When a child forces a toy's leg, this ring must let the leg's axle slip against its gear: it should begin to give near 0.2 N m, release by 0.25 N m and engage again by itself. All distances run from the end face of the gear's sleeve, which is 12 mm across with an 8 mm bore and will be given recesses to suit; behind it, an acetal cup fixed on the axle has two opposite slots 3.1 mm wide, in a wall from 12 to 14.6 mm diameter, open at 0.2 mm and ending at 3.4 mm, and a coil spring (7 mm inside, 9 mm outside, 15 mm free, 4.82 N/mm) stands on a seat at 11.5 mm. The axle is a hexagon 4.62 mm over its corners, the gear is acetal, everything is greased to a friction of about 0.15, and 400,000 a year are needed.

The disc is 2 mm thick, which leaves the spring 9.5 mm and makes it press with 5.5 × 4.82 = 26.5 N.

Three bars across the face form six dogs, 1 mm high with 45° flanks. They bear at a mean radius of 4.9 mm, and the ears slide at 6.6 mm. With friction of 0.15, the ring starts to lift at 26.5 / (0.74 / 4.9 − 0.15 / 6.6) = 206 N mm. Lifted 1 mm, the spring gives 31 N and the dogs let go near 0.25 N m.

The two ears, 3 mm wide, reach out into the cup's slots. If the ring slid on the axle's corners instead, at 2.3 mm, friction would raise the lift to 26.5 / (0.74 / 4.9 − 0.15 / 2.3) = 310 N mm, past the limit. The slots allow 1.4 mm of travel for the 1 mm it needs.

A 3 mm collar on each side, one in the gear's bore and one in the spring, keeps the ring square. The bore is round and slides over the hexagon. PA6, injection moulded, runs well on the acetal gear and cup.

The part in CadQuery (millimetres):

```python
"""Clutch ring. Its two ears slide in the cup's slots, so far from the axis that their friction can't hold it against the dogs. The end face of the gear's sleeve is z = -9.6; the cup and the spring lie from there toward -z."""

import math
import cadquery as cq

DRAFT = 0.6
AXLE_AF = 4
AXLE_CORNER = AXLE_AF / math.sqrt(3)
SLEEVE_D = 12
SLEEVE_BORE = 8
SLEEVE_END = -9.6
DOG_HIGH, DOG_FOOT, DOG_TOP, RING_THICK, RING_HUB = 1, 2.6, 0.6, 2, 6.6  # with grease on its dogs and ears, the clutch starts to lift at 0.21 N m and lets go at 0.25
CUP_D = 14.6
RING_EAR = 3


def slope(angle):
    return math.tan(math.radians(angle))


def post(d, z0, z1, draft=DRAFT):
    """Round post, d across at z0 and wider by its draft toward z1."""
    long = abs(z1 - z0)
    cone = cq.Solid.makeCone(d / 2, d / 2 + long * slope(draft), long, cq.Vector(0, 0, z0), cq.Vector(0, 0, z1 - z0))
    return cq.Workplane(obj=cone)


def lead_in(d, z, way, size=0.3):
    """A chamfer in the mouth of a bore that runs from z in that way."""
    return post(d - 0.2, z + way * (size + 0.1), z - way * 0.1, draft=45)


def dogs(high):
    """Three bars across the clutch's face. Their sloping flanks lift the ring against its spring under overload."""
    top = DOG_FOOT + (DOG_TOP - DOG_FOOT) * high / DOG_HIGH
    bar = (
        cq.Workplane("XZ", origin=(0, 0, SLEEVE_END))
        .polyline([(-DOG_FOOT / 2, 0), (DOG_FOOT / 2, 0), (top / 2, high), (-top / 2, high)])
        .close()
        .extrude(SLEEVE_D, both=True)
    )
    bars = bar
    for turn in (60, 120):
        bars = bars.union(bar.rotate((0, 0, 0), (0, 0, 1), turn))
    return bars


back = SLEEVE_END - RING_THICK
ears = cq.Workplane("XY", origin=(0, 0, back)).box(CUP_D, RING_EAR, RING_THICK, centered=(True, True, False))

result = (
    dogs(DOG_HIGH)
    .intersect(post(SLEEVE_D - 0.5, SLEEVE_END + 2, SLEEVE_END))
    .union(post(SLEEVE_D - 0.3, SLEEVE_END, back))
    .union(ears)
    .union(post(SLEEVE_BORE - 0.5, SLEEVE_END + 3, SLEEVE_END))
    .union(post(RING_HUB, back - 3, back))
    .cut(post(2 * AXLE_CORNER + 0.15, back - 3, SLEEVE_END + 3))
    .cut(lead_in(2 * AXLE_CORNER + 0.3, SLEEVE_END + 3, -1))
)
```
